- The revolving handle with which a user cranks the handwheel of a dividing head. It must turn freely, so that it does not rub in the palm.
- Pivot: a shoulder screw, 8 mm thick and 50 mm long from the wheel's face to its head. The head is 13 mm across and 5.5 mm high, and the hand must not feel it.
- The pivot stands 51 mm from the wheel's axis. The wheel's radius is 60 mm, and the grip must stay within it, because a machine table can lie just outside.
- The hand needs at least 60 mm of length.
- Load: about 50 N across the grip, at slow hand speed.
- Among coolant and chips, with a drop of oil now and then. 600 a year.

The grip is a steel tube, 17 mm thick and 63.7 mm long. At 51 mm from the wheel's axis its outside reaches 59.5 mm, just within the rim.

The bore is 8.2 mm for the 8 mm pivot. The pressure is only 50 / (8 × 49.5) = 0.13 MPa, so steel can run on steel with a little oil, and a bush would add nothing.

From the wheel's end to the seat under the screw's head the grip measures 49.5 mm. The screw's shoulder is 50 mm long, so the screw can be pulled tight and 0.5 mm of end play stays. The head sits in a 13.5 mm counterbore, 8.5 mm below the end, out of the palm's way. The wall around it is 1.75 mm.

Free-cutting steel suits this deep drilling and light load. The grip is turned and drilled from bar, then chromed against coolant and sweat.

The part in CadQuery (millimetres):

```python
"""Grip."""

import cadquery as cq

GRIP_PIN = 50

result = (
    cq.Workplane("XY", origin=(0, 0, 0.3))
    .circle(17 / 2)
    .extrude(64 - 0.3)
    .faces("<Z or >Z")
    .edges()
    .chamfer(1)
    .faces(">Z")
    .workplane(origin=(0, 0, 64))
    .cboreHole(8.2, 13.5, 64 - (GRIP_PIN - 0.2))
)
```
